- Purpose: keep a thin, removable upper body shell round halfway along its length. The next stiffeners are at y = 116 and y = 989.
- Datum: the body's axis, y aft from the nose, z up, in mm. This stiffener is centred at y = 600.
- The shell's inside radius here is 233.8, constant across the stiffener.
- Below about z = 46 the shell turns outward into the wing roots, and there is no round wall to follow.
- Fixed ribs on the lower half stand at 236 from the centreline and reach up to about z = 40. The shell comes off past them, aft and then up.
- Load: about half of the 170 N of suction on the shell at 35 m/s, and hands that lift it.
- Quantity: two a year.

Between the end stiffeners 873 mm of shell would be free to flatten. One rib at y = 600 cuts that into bays of 484 and 389 mm.

It is a plain arc, laser-cut from 4 mm birch plywood. Its outside radius is 233.65, which leaves a 0.15 mm bond line, and it is 16 mm deep. The shell is cylindrical here, so both edges of the plywood bear and no bevel is needed.

The ends stop at z = 30. That is a little past the point where the shell leaves the circle, so the whole round wall is supported. Going on to the parting plane would add wood with nothing to glue to. At its ends the arc reaches 231.7 from the centreline, 4 mm inside the fixed ribs, and the shell can be lifted past them.

The part in CadQuery (millimetres):

```python
"""Middle arch, drawn flat about the body's axis: x across, y up (the brief's z), z forward, with z = 0 at the brief's y = 600."""

import math
import cadquery as cq

PLY = 4
GLUE = 0.15
BODY_R, BODY_LENGTH, NOSE_LENGTH, WAIST_Y, NOSE_FULLNESS = 235, 1080, 300, 620, 2.35
SHELL = 1.2
ARCH = 16
MIDDLE_ARCH_Y = 600


def body_radius(y, inset=0):
    """The body's radius at y, inset under its skin."""
    if y < NOSE_LENGTH:
        return (BODY_R - inset) * (1 - ((NOSE_LENGTH - y) / (NOSE_LENGTH - inset)) ** NOSE_FULLNESS) ** (1 / NOSE_FULLNESS)
    return (BODY_R - inset) * math.sqrt(1 - (max(y - WAIST_Y, 0) / (BODY_LENGTH - WAIST_Y - inset)) ** 2)


def frame_radius(y, gap=GLUE):
    return min(body_radius(y + d, SHELL + gap) for d in (-PLY / 2, PLY / 2))


def half_ring(r, width, cut_at=0):
    """The part of a ring above cut_at."""
    above = cq.Workplane("XY", origin=(0, cut_at, 0)).box(2 * r + 2, r, 2 * PLY, centered=(True, False, True))
    return (
        cq.Workplane("XY")
        .workplane(offset=-PLY / 2)
        .circle(r)
        .circle(r - width)
        .extrude(PLY)
        .intersect(above)
    )


result = half_ring(frame_radius(MIDDLE_ARCH_Y), ARCH, cut_at=30)
```
